A calibrated dispenser should not be readjusted by accident. This cover closes the recess over its calibration screw, and the laboratory takes it out with a thin pin when it recalibrates. Sizes are in mm, from the recess's centre and the top face of the head:
- Recess: 1.2 deep, with a mouth of Ø19. From 0.4 below the top it widens, to Ø19.8 at its floor.
- Well: 5 off centre, 6 deep, Ø4.3 at the recess's floor and Ø4 at its own.
- The screw's head stays below the recess's floor.
- The cover is pushed in by thumb, lies flush under the user's palm and must not fall out when the head is turned over.
- It can be removed and used again.
- It is steamed in place at 121 °C.
- 20,000 covers are needed a year.

The cover has to hold without a screw and still come out undamaged, so it snaps in. It is moulded in PP, which is elastic and stands steam.

The disc is 18.6 mm across and 1.2 mm thick, flush with the head and 0.2 mm clear of the mouth. Near its underside two short pieces of bead stand out, 19.5 mm across. They catch 0.25 mm a side behind the 19 mm mouth and lie almost without play in the wider part below. Both flanks of the bead slope, to help it in and out.

With a bead all round, the cover couldn't be pushed in by thumb or levered out with a thin pin. A solid disc would have to pass a solid head: squeezing them past each other by 0.25 mm a side takes about 20 N on each of the rim's 61 mm, some 1,200 N in all. Tilting or bowing the disc lowers this, but not to the 100 N or so of a thumb. The bead is therefore left only for 2 mm at the edge nearest the peg and 2 mm at the edge opposite. Each piece sits at the tip of its own sprung finger in the rim, 8 mm long and 1.2 mm wide, freed by a 0.8 mm slit behind it and round its tip. Both spring: to free a rigid piece, the whole disc would have to shift by 0.25 mm, and the peg has only about 0.15 mm of play in its well. The slits are too narrow for the screw's 1.5 mm key.

The whole piece of bead has to clear the mouth, even its end nearer the finger's root, 6 mm from it. Bending the finger there by 0.25 mm takes 3 × 1,400 N/mm² × 0.17 mm⁴ × 0.25 mm / (6 mm)³ = 0.8 N. On a 5 mm finger that end would be 3 mm from the root and take eight times as much. With the slope of the flanks and a friction of 0.3, the two fingers let the cover in at about 3 N and out at about 2 N, which is still ample to hold its 0.3 g. The push also bends them up or down a little; in all the PP is strained by less than 4%, which it stands repeatedly.

A disc this thin gives a pin nothing to lever against. A peg, 4 mm thick at the top, therefore goes down into the well and holds a six-sided socket 4 mm deep. It ends 0.5 mm above the well's floor, so the disc seats first. The peg is 5 mm off centre, so the pin lifts the near edge before the rest.

The part in CadQuery (millimetres):

```python
"""Cover. Its rim snaps into the head; a pin in its socket levers it out.

The head's top face is at z = 172, and the recess's centre at x = 0, y = -6.5.
"""

import cadquery as cq

DRAFT = 1
HEAD_TOP = 172
COVER_D = 18.6
COVER_AT = 6.5
COVER_T = 1.2
SOCKET_AT, WELL_D, WELL_LOW = 11.5, 4, 166
FINGER_W, SLIT_W = 1.2, 0.8


def spin(*corners, reach=0, start=0, arc=360):
    """Revolves a half section (radius, height) about an upright axis, from a start angle through an arc."""
    return (
        cq.Workplane("XZ", origin=(0, -reach, 0))
        .polyline(corners)
        .close()
        .revolve(arc, (0, 0, 0), (0, 1, 0))
        .rotate((0, -reach, 0), (0, -reach, 1), start)
    )


r, rim, low = WELL_D / 2, COVER_D / 2, HEAD_TOP - COVER_T
cover = spin((0, low), (rim, low), (rim, HEAD_TOP), (0, HEAD_TOP), reach=COVER_AT)
well = spin((0, WELL_LOW + 0.5), (r - 0.1, WELL_LOW + 0.5), (r, HEAD_TOP), (0, HEAD_TOP), reach=SOCKET_AT)

# two pieces of bead, nearest the peg and opposite, each at the tip of a sprung finger 8 mm long
inner, below, above = rim - FINGER_W, low - 1, HEAD_TOP + 1
for side in (-90, 90):
    bead = spin((rim - 0.18, low), (rim + 0.2, low), (rim + 0.45, low + 0.25), (rim - 0.18, HEAD_TOP - 0.04), reach=COVER_AT, start=side - 6, arc=12)
    slit = spin((inner - SLIT_W + 0.05, below), (inner - 0.05, below), (inner, above), (inner - SLIT_W, above), reach=COVER_AT, start=side - 12, arc=58)
    tip = spin((inner - SLIT_W / 2, below), (rim + 1, below), (rim + 1, above), (inner - SLIT_W / 2, above), reach=COVER_AT, start=side - 12, arc=5)
    cover = cover.union(bead).cut(slit).cut(tip)

# socket for the tool's pin
socket = (
    cq.Workplane("XY", origin=(0, -SOCKET_AT, HEAD_TOP))
    .polygon(6, 2 * 1.1)
    .extrude(-4, taper=DRAFT)
)

result = cover.union(well).cut(socket)
```
